- Keeps a fluting machine's rollers shut, and also keeps them open while both hands hold cloth. One finger releases it.
- Datum: its pivot axis, horizontal; x to the right, y up.
- Pivot: fixed 9.95 mm pin, with 10.4 mm of length free for the latch.
- It works on the tail of a lever that crosses its plane at right angles. The tail spans x = -2 to 8 and is 8 mm thick.
- Shut: the tail's underside must be held at y = 29, against up to 390 N downward; 75 N in normal use at the highest pressure. It can be lifted to about y = 31.5, against that pressure.
- Open: the tail's top can be pressed down to y = 22.5 and must be held at about 24, against the raised roller's weight.
- It must swing in by itself after clearing the tail.
- 3,000 a year.

One catch does both jobs: the tail rests on its top at 29 mm when shut, and is hooked under its lower face at 24 mm when open.

The crest lies 6 mm to the right of the pivot, so the load turns the catch further in until the stem rests against the tail's side. At 75 N, a finger near the top of the 74 mm upright arm frees it with 75 × 6 / 74 = 6 N, plus friction. A broad side arm, reaching 97 mm to the right, is the weight that swings it back; there is no spring to lose. It does so from up to about 50° open. Pushed right over, until the arm meets the tail at about 57°, the latch is past its balance and stays there until a finger, or the tail on its way down, brings it back. There it misses the need to swing in by itself. The side arm must be 9 mm thick instead of 5: the added weight moves the balance from about 53° to about 63° open, beyond the point where the tail stops the arm.

Those two heights leave the catch only about 4.25 mm deep and 9 mm thick. At 390 N its root bends at 390 × 7 / 27 = 101 MPa, with a higher local peak. The root is therefore rounded R3, and the material is ductile iron.

The latch is sand cast and tumbled; its hub is milled to 10 mm and bored 10 mm, and it is japanned.

The part in CadQuery (millimetres):

```python
"""Latch."""

import cadquery as cq

DRAFT = 1.5
STOCK = 1.5
PIVOT_D = 10
LATCH_X = -3
LATCH_Z = -26
LATCH_W = 10
RIB_W = 10
TAIL_Z = 3
TAIL_T = 8
CATCH_R, CATCH_X, HOLD_R = TAIL_Z - LATCH_Z, 6, 24  # the catch's crest and its underside, from the latch pin
CATCH_ROOT_R = 3


def outline(*corners):
    """A sketch through corners (u, v), or (u, v, radius) where they are rounded."""
    points = [corner[:2] for corner in corners]
    sketch = cq.Sketch().polygon([*points, points[0]])
    for u, v, *radius in corners:
        if radius:
            sketch = sketch.vertices(cq.selectors.NearestToPointSelector((u, v, 0))).fillet(radius[0]).reset()
    return sketch


def slab(shape, width, edge):
    """A cast shape, drafted both ways from its parting plane, with rounded edges."""
    return (
        cq.Workplane("XY")
        .placeSketch(shape)
        .extrude(width / 2, taper=DRAFT)
        .faces(">Z")
        .edges()
        .fillet(edge)
        .mirror("XY", union=True)
    )


def latch_casting():
    """The side arm's weight closes it. The lever's tail lies on the catch, past centre, to keep the rollers shut, and under it to keep them open"""
    stop = -RIB_W / 2 - LATCH_X
    arm = slab(outline((0, -5), (22, -3, 40), (60, 7, 80), (99, 6, 10), (95, 31, 15), (62, 31, 40), (30, 8, 40), (0, 5)), 5, 1.2)
    stem = slab(outline((-6, -3), (3, 2), (stop, 8, 3), (stop, HOLD_R, 1), (CATCH_X + 1.5, HOLD_R, 1), (CATCH_X + 1.5, CATCH_R - 1), (CATCH_X, CATCH_R),
                        (stop - 6, CATCH_R - 1.5, CATCH_ROOT_R), (stop, CATCH_R + 6, 1),  # the root is rounded into the stem, clear of the tail's corner
                        (stop, CATCH_R + TAIL_T + 4, 8), (-10, 50, 20), (-13, 74, 2.4), (-18.5, 74, 2.4), (-14, 28, 60)), 9, 0.8)
    height = LATCH_W / 2 + STOCK
    boss = (
        cq.Workplane("XZ")
        .polyline([(0, -height), (8, -height), (8.5, 0), (8, height), (0, height)])
        .close()
        .revolve(360, (0, 0), (0, 1))
    )
    return arm.union(stem).union(boss)


result = (
    latch_casting()
    .intersect(cq.Workplane("XY").box(300, 300, LATCH_W))
    .faces(">Z")
    .workplane(origin=(0, 0, 0))
    .hole(PIVOT_D)
)
```
